In our magnetically levitated pump, a dry ball bearing catches the shaft when the power is off. Please design what supports that bearing from below. The datum is the top of the position sensor underneath.

- Bearing: 60 × 85 × 13 mm, underside 8 mm above the datum. Only its outer ring may be touched; the inner ring must spin freely.
- Aluminium column around it: bore 98 mm, ending 7 mm above the datum.
- Bearing cap: covers everything outside 85 mm diameter, from 8.7 mm up.
- Sensor: its solder pins stand up within 38.5 mm of the axis and must stay clear.
- Shaft: 59.7 mm across, passing through without a shoulder, so it gives no thrust here.

The load is the bearing's own 170 g. The place is in vacuum, swept by dry nitrogen, and warms with the column to 95 °C. We build 400 pumps a year, with one in each.

The load is only 0.17 × 9.81 = 1.7 N, so reach and clearance decide the shape. It is a plain ring, turned from 6061-T6 tube.

The bore is 79 mm. That puts 3 mm of ring under the bearing's outer ring, about 1.5 mm after the bore's 0.5 mm chamfer and the 1 mm corner usual on a bearing of this size, and stays 1 mm outside the sensor's pins. The shaft passes with nearly 10 mm to spare all round.

The height of 8 mm fills the space from sensor to bearing. The ring therefore stands 1 mm proud of the column. The cap still clears it by 0.7 mm.

The outside is 97.95 mm, which leaves 0.025 mm all round for low-outgassing epoxy. Being aluminium like the column, it grows at the same rate, so warming does not shear the bond.

The model, in OpenSCAD:

```openscad
// Bearing retainer.

$fn = 180;

EDGE = 0.5;  // chamfer on turned edges
SLIP = 0.025;  // radial play of bonded seats
COLUMN_BORE_R = 49;
CAP_LIP_R = 39.5;
RETAINER_H = 8;
RING_R = COLUMN_BORE_R - SLIP;

module ring(bore, outside, height) {
    rotate_extrude()
        polygon([
            [bore + EDGE, 0],
            [outside - EDGE, 0],
            [outside, EDGE],
            [outside, height - EDGE],
            [outside - EDGE, height],
            [bore + EDGE, height],
            [bore, height - EDGE],
            [bore, EDGE]
        ]);
}

ring(CAP_LIP_R, RING_R, RETAINER_H);
```
